At the far end of a tiny focus drive, this part carries the tip of a lead screw that turns at up to 2,400 rpm. It sits in a 2.7 mm hole in a steel wall 0.4 mm thick; the shaft's 1.2 mm journal ends 0.4 mm beyond the wall's inner face, and a 0.8 mm steel ball lies in a 90° cone, 0.9 mm wide, in its end. The ball presses outward with up to 5.4 N when somebody pushes the slider, which also uses this part as its end stop, so it may stand at most 0.5 mm inside the wall and 2 mm outside; the air reaches 60 °C, and 500,000 are needed a year.

Acetal runs well on a greased steel ball, and can be formed hot, so the part fastens itself. It is moulded with a 2.6 mm spigot that drops into the hole. After fitting, heat swells the spigot and spreads its end into a ring 3.3 mm across and 0.3 mm thick behind the wall.

The thrust pushes outward, so a flange inside the wall takes it. The flange is 3.2 mm across and 0.45 mm thick: enough for acetal to fill, and within the 0.5 mm allowed. Its face is also the slider's stop.

The ball centres the shaft in a round seat of 0.42 mm radius, 0.02 mm more than the ball's. Around the journal the bore is 1.25 mm, so it normally doesn't touch, but catches the shaft in a knock. A 2.3 mm nose reaches 1.8 mm out and leaves almost 0.9 mm of plastic behind the ball.

The model, in build123d:

```python
"""Far bearing. z = 0 on the wall's inner face, z outward. Staking swells the spigot in its hole, and spreads the rest of it into a ring."""

from math import sqrt
from build123d import *

SHEET = 0.4
FAR_WALL = 24.2  # inner face
BEARING_HOLE = 2.7
SHAFT_TO = 24.6
JOURNAL_D = 1.2
CONE_D = 0.9
BALL_D = 0.8
BALL_OUT = BALL_D / sqrt(2) - CONE_D / 2  # from the shaft's end to the ball's centre
JOURNAL_BORE = JOURNAL_D + 0.05
SEAT_R, END_GAP = BALL_D / 2 + 0.02, 0.1
FLANGE_D, FLANGE_ROUND = 3.2, 0.3
FLANGE_T = 0.45  # thick enough for acetal to fill
SPIGOT_D, NOSE_D, NOSE_END, LEAD_IN = BEARING_HOLE - 0.1, 2.3, 1.8, 0.1
STAKE_D, STAKE_T = 3.3, 0.3  # the far bearing's ring, formed hot behind the wall


def rounded(corners):
    """A face from corners (x, y) or (x, y, radius), counter-clockwise."""
    with BuildSketch(mode=Mode.PRIVATE) as face:
        Polygon(*[c[:2] for c in corners], align=None)
        for corner in corners:
            if len(corner) == 3:
                fillet(face.vertices().sort_by_distance((*corner[:2], 0))[0], corner[2])
    return face.sketch


def pivot_seat(mouth, shaft_end):
    """Half the section of a bearing's hollow: a lead-in, the journal's bore and the ball's round seat."""
    step, bore = shaft_end + END_GAP, JOURNAL_BORE / 2
    with BuildSketch(mode=Mode.PRIVATE) as hollow:
        Polygon((0, mouth), (bore + LEAD_IN, mouth), (bore, mouth + LEAD_IN), (bore, step), (0, step), align=None)
        with Locations((0, shaft_end + BALL_OUT + BALL_D / 2 - SEAT_R)):
            Circle(SEAT_R)
    return hollow.sketch


staked = True

hole, spigot, ring, nose = BEARING_HOLE / 2, SPIGOT_D / 2, STAKE_D / 2, NOSE_D / 2
shoulder = ((hole**2 - nose**2) * SHEET + (ring**2 - nose**2) * STAKE_T) / (spigot**2 - nose**2)
hold = ([(hole, 0), (hole, SHEET), (ring, SHEET), (ring, SHEET + STAKE_T, LEAD_IN), (nose, SHEET + STAKE_T)] if staked
        else [(spigot, 0), (spigot, shoulder, LEAD_IN), (nose, shoulder)])
with BuildPart() as bearing:
    with BuildSketch(Plane.XZ):
        add(rounded([(0, -FLANGE_T), (FLANGE_D / 2, -FLANGE_T, FLANGE_ROUND), (FLANGE_D / 2, 0), *hold, (nose, NOSE_END, LEAD_IN), (0, NOSE_END)]))
        add(pivot_seat(-FLANGE_T, SHAFT_TO - FAR_WALL), mode=Mode.SUBTRACT)
    revolve(axis=Axis.Z)

result = bearing.part
```
